The user changes samples in a photometer by pulling a rod at the front, which draws a carriage 63 mm forward. Design this rod for 3,000 instruments a year.

Distances run rearward from the back face of its knob, with the rod pushed in:

- Knob: a plastic grip with a 5.9 mm hole, 12 mm deep. It must never come off.
- Cover bush: 6.8 mm bore, from 3 to 10 mm.
- Carriage: a 6.2 mm hole in its front wall, from 88.5 to 92 mm; a seat at 109 mm with a 4.5 mm hole; behind it a captive M4 nut from 112.5 to 115.7 mm.

Before the cover can be lifted for a lamp change, the rod has to come out from the front, by hand. Careless users pull with 50 N, or push sideways with 50 N near the knob's tip, 104 mm ahead of the carriage when it is fully out. The rod is touched daily and may get wet.

The knob stays on for good and the carriage end unscrews, so the two ends differ. I turn the rod from 6 mm cold-drawn stainless 303 bar, which needs no coating against wet hands.

The front 12 mm are knurled and pressed into the knob's 5.9 mm hole. The rear end has an M4 stud 10 mm long that passes the nut by about 3 mm. A relief 3 mm across and 1.5 mm wide lets the rod's shoulder seat squarely. The user turns the knob to tighten or remove the whole rod.

A 50 N pull puts 50 / 7.1 = 7 MPa in the relief, the thinnest section. The full 6 mm diameter runs on through the carriage's front wall, so a sideways push bends the rod mostly there, though the stud still takes about 50 x 104 / 20.5 = 250 N across it. That push is the weak case: 50 x 104 / 21 = 248 MPa, which can leave annealed 303 bent, as it yields at about 205 to 240 MPa. The relief may fare worse: if the nut's front face holds the stud, 3.5 mm behind the shoulder, it takes 50 x 104 / 24 = 217 N, and the relief sees 217 x 3.5 / 2.65 = 287 MPa. So I order the bar cold-drawn, with a yield strength of at least 400 MPa: 400 / 248 = 1.6 times the stress in the rod, and 400 / 287 = 1.4 times that in the relief. The push still has to be tested, as does the pressed joint.

The model, in build123d:

```python
"""Pull rod. Its knurled end is pressed into the knob for good; its stud goes in hand-tight, so the knob unscrews the whole rod."""

from math import radians, tan
from build123d import *

def slope(angle):
    return tan(radians(angle))


ROD_X = 288
BEAM_Y = 102
CELL_PITCH = 21
CELLS = [CELL_PITCH * (i - 1.5) for i in range(4)]
CARRIAGE = Pos(ROD_X, BEAM_Y - CELLS[0])
ROD_D = 6  # cold-drawn stainless 303 bar, yield strength at least 400 MPa
ROD_THREAD = 10
ROD_Y = 5
KNURL_L = 12
END_WALL, NUT_Y = 3.5, -16
ROD_L = CARRIAGE.position.Y + NUT_Y - END_WALL - ROD_Y


def peg(d, z0, z1, draft=0.0):
    """A round peg on the z axis, d across at z0, that narrows by draft toward z1."""
    return turned((0, z0), (d / 2, z0), (d / 2 - abs(z1 - z0) * slope(draft), z1), (0, z1))


def outline(*corners):
    """A face through corners (u, v) or (u, v, radius)."""
    with BuildSketch() as sketch:
        with BuildLine():
            Polyline([c[:2] for c in corners], close=True)
        make_face()
        for u, v, radius in (c for c in corners if len(c) == 3):
            fillet(sketch.vertices().sort_by_distance((u, v, 0))[0], radius)
    return sketch.sketch


def turned(*corners):
    """A solid of revolution through corners (r, z)."""
    with BuildPart() as part:
        with BuildSketch(Plane.XZ):
            add(outline(*corners))
        revolve(axis=Axis.Z)
    return part.part


BREAK = 0.3  # chamfer on turned ends
RELIEF_D, RELIEF_W = 3, 1.5

end, tip = ROD_L, ROD_L + ROD_THREAD
stud = [(RELIEF_D / 2, end), (RELIEF_D / 2, end + RELIEF_W), (2, end + RELIEF_W), (2, tip - 0.5), (1.5, tip)]
with BuildPart() as part:
    add(peg(ROD_D, -KNURL_L, end))
    chamfer(part.edges().filter_by(GeomType.CIRCLE), BREAK)
    add(turned((0, end), *stud, (0, tip)))

result = part.part
```
